Where a pull cord's sheath ends on a finger support, something has to hold that end and let the cord run on to a cam. Datum is the cam's pivot: x toward the wrist, y off the hand.

The support is two 1.5 mm plates, 8 mm apart inside. Their rear edges are straight at x = 24 up to y = 58, and each has a hole for an M2 screw at (20.5, 56). The cam turns between them and reaches 51.8 mm from the pivot.

The cord's line is y = 52.7. From the rear comes an M5 ferrule with 9 mm of thread and an 8 mm hexagon. Its 1.9 mm liner runs on to a ceramic eyelet at the front, which has a 2.5 mm shank, 3.3 mm long, and a 3.5 mm flange. The eyelet should sit near x = 16.

The sheath pushes forward with up to 50 N. 25 a year, worn on the hand.

The push should go into the plates' edges and not into an M2 screw, so the block is stepped. A tongue 8 mm wide lies between the plates, and behind x = 24 the block widens to 11 mm. The two shoulders bear on about 31 mm² of plate edge, which is 1.6 MPa at 50 N.

It is milled from 6061 and anodised. The tongue's underside follows a 53.3 mm radius, 1.5 mm clear of the cam. The rear part is 10.5 mm high, so the M5 thread keeps at least 2.7 mm of wall and the ferrule's hexagon seats fully. The thread is 10.2 mm deep for a 9 mm ferrule, so the hexagon lands before the thread ends.

A 2 mm hole carries the liner forward to a 2.5 mm seat for the eyelet, 4 mm deep. At its mouth the seat has only 0.6 mm of metal below it. That will do, because the eyelet is glued and not pressed.

The model, in build123d:

```python
"""Sheath block. The tongue lies between the plates; the shoulders bear on their rear edges and take the sheath's thrust."""

import math
from build123d import *

PLATE_T, PLATE_GAP = 1.5, 8
FAN_R = 63
FAN_REAR = 24
SHEATH_SCREW = (20.5, 56)
SHEATH_END, SHEATH_SOLE, SHEATH_TOP, TONGUE_X, TONGUE_R = 39, 47.5, 58, 16, 53.3
TENDON_Y = 52.7
LINER_HOLE = 2
EYELET_D = 2.5
EYELET_L = 4
FERRULE_THREAD = 5
FERRULE_SEAT = 10.2
PITCH = {1.6: 0.35, 2: 0.4, 2.5: 0.45, 3: 0.5, 4: 0.7, 5: 0.8, 6: 1}


def on_arc(r, x):
    return x, math.sqrt(r * r - x * x)


def tap_drill(d):
    return round(d - PITCH[d], 2)


def drilled(at, along, steps, point=True, lead_in=0):
    """The room that drills leave: steps are (diameter, depth), widest first, each ending in the drill's cone."""
    cone = point / math.tan(math.radians(59)) / 2
    outline = [(0, 0), (steps[0][0] / 2 + lead_in, 0), *[(steps[0][0] / 2, lead_in)] * bool(lead_in)]
    for (d, depth), (next_d, _) in zip(steps, [*steps[1:], (0, 0)]):
        outline += [(d / 2, depth), (next_d / 2, depth + cone * (d - next_d))]
    face = Face(Wire.make_polygon([(r, 0, z) for r, z in outline]))
    return Plane(at, z_dir=along) * Solid.revolve(face, 360, Axis.Z)


def tapped(at, along, d, length):
    """A blind thread; the drill runs 3 pitches past it."""
    return drilled(at, along, [(d, length), (tap_drill(d), length + 3 * PITCH[d])])


SHEATH_SHOULDER, TONGUE_HEEL = on_arc(FAN_R, SHEATH_TOP)[1], on_arc(TONGUE_R, SHEATH_SOLE)[1]


def sheath_block_face():
    with BuildSketch(mode=Mode.PRIVATE) as block:
        with BuildLine():
            Polyline(on_arc(TONGUE_R, TONGUE_X), on_arc(FAN_R, TONGUE_X))
            RadiusArc(on_arc(FAN_R, TONGUE_X), on_arc(FAN_R, SHEATH_SHOULDER), FAN_R)
            Polyline(on_arc(FAN_R, SHEATH_SHOULDER), (SHEATH_END, SHEATH_TOP), (SHEATH_END, SHEATH_SOLE), on_arc(TONGUE_R, TONGUE_HEEL))
            RadiusArc(on_arc(TONGUE_R, TONGUE_HEEL), on_arc(TONGUE_R, TONGUE_X), -TONGUE_R)
        make_face()
    return block.sketch


with BuildPart() as part:
    extrude(sheath_block_face(), PLATE_GAP / 2 + PLATE_T, both=True)
    with Locations([(FAN_REAR, TENDON_Y, side * (PLATE_GAP / 2 + PLATE_T)) for side in (1, -1)]):
        Box(FAN_REAR, 30, 2 * PLATE_T, align=(Align.MAX, Align.CENTER, Align.CENTER), mode=Mode.SUBTRACT)
    with Locations(SHEATH_SCREW):
        Hole(2 / 2)
    add(tapped((SHEATH_END, TENDON_Y, 0), (-1, 0, 0), FERRULE_THREAD, FERRULE_SEAT), mode=Mode.SUBTRACT)
    add(drilled((SHEATH_END, TENDON_Y, 0), (-1, 0, 0), [(LINER_HOLE, SHEATH_END - TONGUE_X + 1)]), mode=Mode.SUBTRACT)
    add(drilled((TONGUE_X, TENDON_Y, 0), (1, 0, 0), [(EYELET_D, EYELET_L)]), mode=Mode.SUBTRACT)

result = part.part
```
